- Joint flange on top of an upright water pipe. It carries the turning water monitor of a firefighting robot.
- Datum: the joint face, on the pipe's axis.
- Below: an aluminium pipe, Ø96 outside and Ø80 inside.
- Above: a steel flange, Ø130, with a pilot Ø83.9 × 2.5 mm high. An O-ring lies in that flange's face, out to Ø92.
- Eight M5 studs on Ø120, the first at 22.5°, stand 15 mm out of the steel flange. Their nuts are 5 mm high and Ø11.8.
- The robot's cover must lift over it through a Ø168 hole.
- Loads: water at 1.2 MPa; with the jet straight up, a bending moment of 576 Nm.
- Outdoors and wet, in fire water.
- 120 a year.

Welding pulls a thin ring out of flat, and an O-ring joint won't forgive that. So the ring is laser-cut from 10 mm 6061-T6, welded to the pipe, and only then milled to 8 mm and given its recess. The same alloy as the pipe makes the weld simple.

Eight millimetres plus a 5 mm nut leaves 2 mm of stud showing. The recess is Ø84 and 3 mm deep, so the pilot centres the joint but never bottoms. The outside is Ø164 and passes the cover's hole with 2 mm all round.

The worst stud carries 4 × 576 / (8 × 0.12) = 2.4 kN from bending and 1.0 kN from the water. It pulls 12 mm outside the pipe wall. Over its share of the circumference, 38 mm, that gives about 100 MPa, close to what weld-softened 6061 bears. This joint therefore needs a proof test under both loads.

The model, in build123d:

```python
"""Riser ring. Its underside, on the pipe, lies at z = 0; the joint face is at z = 8."""

import math
from build123d import *

PIPE_BORE = 80
FLANGE_T = 8
FLANGE_PCD = 120
PILOT_D = 84
PILOT_L = 2.5
RISER_RING = (164, FLANGE_T)
CLEAR = {3: 3.4, 4: 4.5, 5: 5.5, 6: 6.6, 8: 9, 10: 11, 12: 13.5, 16: 16.5, 22: 22.5}
UP, DOWN = (Align.CENTER, Align.CENTER, Align.MIN), (Align.CENTER, Align.CENTER, Align.MAX)
CUT = Mode.SUBTRACT


def polar(radius, angle, centre=(0, 0)):
    return centre[0] + radius * math.cos(math.radians(angle)), centre[1] + radius * math.sin(math.radians(angle))


def circle_of(pcd, count, start=0):
    return [polar(pcd / 2, start + 360 * k / count) for k in range(count)]


def located(places):
    return Locations(*(p if isinstance(p, Location) else Pos(*p) for p in places))


def holes(places, d, depth):
    """Holes down from each place."""
    with located(places):
        Cylinder(d / 2, depth, align=DOWN, mode=CUT)


def pierced(points, d, t):
    """Holes through a plate that lies from z = 0 to t."""
    holes([(*p, t) for p in points], d, t)


FLANGE_STUDS = circle_of(FLANGE_PCD, 8, 22.5)


def ring(bore, d, length):
    with BuildPart() as piece:
        Cylinder(d / 2, length, align=UP)
        holes([(0, 0, length)], bore, length)
    return piece.part


with BuildPart() as plate:
    add(ring(PIPE_BORE, *RISER_RING))
    holes([(0, 0, RISER_RING[1])], PILOT_D, PILOT_L + 0.5)
    pierced(FLANGE_STUDS, CLEAR[5], RISER_RING[1])

result = plate.part
```
